We need the hollow shaft that joins a small robot motor to its reducer and runs at up to 8,000 rpm. Distances run rearward from the end face of the reducer's input. That input is 27 mm across, with six M3 threads on a 20.5 mm circle, to be screwed from the rear. The motor's rotor has a 32 mm bore and lies from 1.5 to 9.5 mm, inside a stator of 38 mm bore. A 30 × 42 × 7 mm ball bearing starts at 16 mm. A brake hub lies from 25 to 35.5 mm, with a 30 mm bore and flats 28.66 mm apart. An encoder ring with the same flats stops on a shim at 43.8 mm. A 13 mm tube turns slowly through the middle. Torque is 0.25 N m from the motor and 0.4 N m from the brake. 500 a year, in a dry housing.

The torques are tiny; concentricity at 8,000 rpm is what matters. The shaft is turned from 42CrMo4, bought quenched and tempered, whose 300 HB or so suits a ground bearing seat and flats that a brake hub knocks against.

A socket 3 mm deep and 27.02 mm wide centres the shaft on the reducer. Behind it a 4 mm flange takes the six screws and has a 14 mm hole for the tube. The rest is bored to 26.5 mm, because the screw heads reach 26 mm across and go in from the rear.

Outside, the diameters fall toward the rear, so each piece slides on in turn: a 35 mm collar as the rotor's stop, 31.97 mm for bonding it, then 30.008 mm for a light press in the bearing. Two flats 28.6 mm apart run to the end. The wall there is 1.05 mm, and 0.4 N m gives 400 / (2π × 13.8² × 1.05) = 0.3 MPa.

The part in CadQuery (millimetres):

```python
"""Rotor shaft 14. +z points forward, to the reducer; z = 0 lies 32.5 mm ahead of the end face of the reducer's input, from which the brief measures rearward."""

import cadquery as cq

EDGE = 0.3
SLIP = 0.015
CLOSE = 0.01
CLEAR = {3: 3.4}
SHAFT_FLANGE, SHAFT_SOCKET = 4, 3
BEARING_WIDTH, BEARING_SINK, JOURNAL_FIT = 7, 1.5, 0.004  # the fit, on the radius, is k5
BRAKE_LENGTH = 15
CODE_DISC = 1.5
READ_GAP = 1.3  # from a ring to the board: a sensor of 0.9, and 0.4 of air
SHIM = 0.9
BOARD_POST = 8

# reducer's input: height of its end, diameter, bolt circle, bore
end, socket, pcd, bore = -32.5, 27, 20.5, 14
# motor: stack, end winding, rotor's bore
stack, winding, rotor_bore = 8, 4, 32
bearing = 30  # journal
hollow = 26.5  # the rotor shaft's bore, which lets its screws pass

stack_top = end - 1.5
stack_foot = stack_top - stack
end_wall = stack_foot - winding - 2.5
rear = end_wall - BEARING_WIDTH - BEARING_SINK
brake_rear = rear - BRAKE_LENGTH
board_front = brake_rear - BOARD_POST
shaft_end = board_front + READ_GAP + CODE_DISC + SHIM  # on which the code rings' shims lie
flats = bearing - 1.4

rotor, journal = rotor_bore / 2, bearing / 2
top = end + SHAFT_SOCKET
rim, seat, tail = rotor + 1.5, socket / 2 + CLOSE, journal - 0.1

# half section (r, z), with its outer corners broken
shaft_section = [
    (rim - EDGE, top),
    (rim, top - EDGE),
    (rim, stack_top),
    (rotor - SLIP, stack_top),
    (rotor - SLIP, end_wall + EDGE),
    (rotor - SLIP - EDGE, end_wall),
    (journal + JOURNAL_FIT, end_wall),
    (journal + JOURNAL_FIT, rear + 0.5),
    (tail, rear),
    (tail, shaft_end + EDGE),
    (tail - EDGE, shaft_end),
    (hollow / 2, shaft_end),
    (hollow / 2, end - SHAFT_FLANGE),
    (bore / 2, end - SHAFT_FLANGE),
    (bore / 2, end),
    (seat, end),
    (seat, top - EDGE),
    (seat + EDGE, top),
]

shaft = cq.Workplane("XZ").polyline(shaft_section).close().revolve(360, (0, 0), (0, 1))

screw_holes = (
    cq.Workplane("XY", origin=(0, 0, end))
    .polarArray(pcd / 2, 0, 360, 6)
    .circle(CLEAR[3] / 2)
    .extrude(-SHAFT_FLANGE)
)

# they drive the brake's hub and the code ring
flat_cuts = (
    cq.Workplane("XY", origin=(0, 0, rear))
    .pushPoints([(0, flats / 2 + 2), (0, -flats / 2 - 2)])
    .rect(flats, 4)
    .extrude(-(BRAKE_LENGTH + BOARD_POST))
)

result = shaft.cut(screw_holes).cut(flat_cuts)
```
